- Carries a small boat's propeller on the end of its shaft, and passes thrust to the after bearing.
- Datum: the face that runs against a PTFE thrust washer, 12 mm across; distances run aft from it.
- Shaft: 3.96 mm stainless, ending at 8 mm, with a cross hole at 3 mm for a 1.5 x 8 mm pin.
- Propeller: plastic hub 11 mm across and 16 mm long, bore 6.1 mm. A slot in its front face takes the same pin, 1.5 mm behind that face.
- Behind the hub: a 0.8 mm washer and an M4 locknut 5 mm high.
- Loads: about 8 N of thrust either way; 0.12 N m if the propeller jams.
- Always in river water, with grit. 3,000 a year.

Constant wet running beside a stainless shaft, and a thread that mustn't seize with rust, settle the material: 316 stainless, turned from bar.

A flange 11 mm across and 1.5 mm thick is the thrust face, and puts the hub's slot over the pin. Behind it a 6 mm sleeve carries the hub. The sleeve is 0.2 mm longer than the hub, so washer and locknut seat on metal and never squeeze the plastic.

The 4 mm socket is 8.5 mm deep, which takes the shaft's 8 mm and leaves a thin gap for bonding. The pin crosses shaft, sleeve and hub together. In the 1 mm sleeve wall a jam presses about 120 N mm / 5 mm = 24 N on 1.5 mm², or 16 MPa.

The M4 end has 6.5 mm of thread behind a 1.5 mm relief, so the nut can run down to the washer.

The model, in CadQuery:

```python
"""Propeller adaptor. About its thrust face; z points aft."""

import cadquery as cq

TUBE_END = 162
THRUST_T = 1
SHAFT_SIZE = 4
ADAPTOR_D, ADAPTOR_FLANGE, ADAPTOR_SOCKET, HUB_PLAY = 6, 1.5, 8.5, 0.2
ADAPTOR_THREAD = 6.5
ADAPTOR_RELIEF = (3.1, 1.5)
PIN_D = 1.5
PIN_AT = 1.5
HUB_D = 11
HUB_L = 16


def turned(profile):
    """A solid of revolution about z from its (radius, z) profile."""
    return cq.Workplane("XZ").polyline(profile).close().revolve(360, (0, 0, 0), (0, 1, 0))


ADAPTOR_X = TUBE_END + THRUST_T
ADAPTOR_SHOULDER = ADAPTOR_FLANGE + HUB_L + HUB_PLAY
ADAPTOR_L = ADAPTOR_SHOULDER + ADAPTOR_RELIEF[1] + ADAPTOR_THREAD
HUB_X = ADAPTOR_X + ADAPTOR_FLANGE
PIN_X = HUB_X + PIN_AT

(relief_d, relief_w), r, m = ADAPTOR_RELIEF, ADAPTOR_D / 2, SHAFT_SIZE / 2

body = turned([
    (0, 0), (HUB_D / 2, 0), (HUB_D / 2, ADAPTOR_FLANGE), (r, ADAPTOR_FLANGE),
    (r, ADAPTOR_SHOULDER - 0.3), (r - 0.3, ADAPTOR_SHOULDER),
    (relief_d / 2, ADAPTOR_SHOULDER), (relief_d / 2, ADAPTOR_SHOULDER + relief_w),
    (m, ADAPTOR_SHOULDER + relief_w), (m, ADAPTOR_L - 0.5), (m - 0.5, ADAPTOR_L), (0, ADAPTOR_L),
])
socket = turned([
    (0, 0), (m + 0.3, 0), (m, 0.3), (m, ADAPTOR_SOCKET), (m - 0.05, ADAPTOR_SOCKET),
    (m - 0.05, ADAPTOR_SOCKET + 0.6), (0, ADAPTOR_SOCKET + 0.6),
])
pin = (
    cq.Workplane("YZ", origin=(0, 0, PIN_X - ADAPTOR_X))
    .circle((PIN_D + 0.05) / 2)
    .extrude(HUB_D, both=True)
)

result = body.cut(socket).cut(pin)
```
